A 4.5 kg battery slides out of the back of a robot vacuum, and something captive must keep it in, worked by one finger and without tools, on 4,000 machines a year. Take the pivot as datum, an 8 mm shoulder screw with a 5 mm shoulder on an upright plate: the pack's near edge is 14 mm to the right and its end 0.5 mm ahead of the plate's face, and a fixed 4 mm pin stands 11 mm left and 10 mm above. The battery door has two 10 mm magnets, 31 and 57 mm right of the pivot and level with it, whose faces come 3 mm behind the plate's; the door must hold only if the pack is secured, there is 25 mm of room behind the plate, and the pack's whole 45 N may rest on the latch.

Weight and friction can do the locking. The latch is a bar that lies to the right of its pivot; a finger swings it down until its short left end meets the pin from below, and a wave washer keeps it from rattling up. Swung up by 95 degrees, it leans past upright on the same pin. The tab's weight brings the centre of mass back to within about 0.1 mm of plumb over the pivot, so it is the washer's friction that keeps it open.

It is 3 mm DC01, laser cut, bent and zinc plated. Steel lets the door's magnets hold on it, and 3 mm fills the gap to their faces. With the bar up they find nothing, so the door won't stay on.

The bar is 16 mm high and 81 long, which covers both magnets. Under load it bends away and the pack's edge bears on it, 14 mm from the pivot: 45 × 14 = 630 N mm on 12 mm³ beside the hole, 54 MPa.

A tab, 18 mm wide, is bent rearward from the lower edge for the finger. With the bar open it clears the pack by about 2.5 mm. The 8.2 mm hole leaves 2 mm of the shoulder for washers.

The part in CadQuery (millimetres):

```python
"""Battery latch. A captive bar that swings down behind the pack. The door's magnets hold only on the shut bar.

Drawn shut, in the robot's coordinates: x to the rear, y to the right as seen from behind, z up from the floor.
The pivot is at y = -69, z = 160, and the plate's face at x = 200.
"""

from math import radians, sin
import cadquery as cq

T3 = 3
STUD4 = 4
SHOULDER_D = 8
LATCH_X = 200
BAR_PIVOT = (-69, 160)
BAR_STOP = (-80, 170)
DOOR_MAGNETS = [(-38, 160), (-12, 160)]  # the middles of the door's two magnets


def flange(x, y0, y1, z, height, t, radius=3):
    """A bend of inner radius t and its leg. x and z lie on the outer corner; the sheet comes from above."""
    cx, cz, s = x + 2 * t, z + 2 * t, sin(radians(45))
    return (
        cq.Workplane("XZ", origin=(0, y0, 0))
        .moveTo(x, cz)
        .threePointArc((cx - 2 * t * s, cz - 2 * t * s), (cx, z))
        .lineTo(x + height, z)
        .lineTo(x + height, z + t)
        .lineTo(cx, z + t)
        .threePointArc((cx - t * s, cz - t * s), (x + t, cz))
        .close()
        .extrude(y0 - y1)
        .edges("|Z and >X")
        .fillet(radius)
    )


(y, z), half = BAR_PIVOT, BAR_STOP[1] - BAR_PIVOT[1] - STUD4 / 2
y0, y1 = y - 16, DOOR_MAGNETS[1][0] + 8

bar = (
    cq.Workplane("YZ", origin=(LATCH_X, 0, 0))
    .center((y0 + y1) / 2, z)
    .rect(y1 - y0, 2 * half)
    .extrude(T3)
    .edges("|X")
    .fillet(3)
)
pivot_hole = cq.Workplane("YZ", origin=(LATCH_X, y, z)).circle((SHOULDER_D + 0.2) / 2).extrude(T3)

result = bar.union(flange(LATCH_X, y + 28, y + 46, z - half - 2 * T3, 18, T3)).cut(pivot_hole)
```
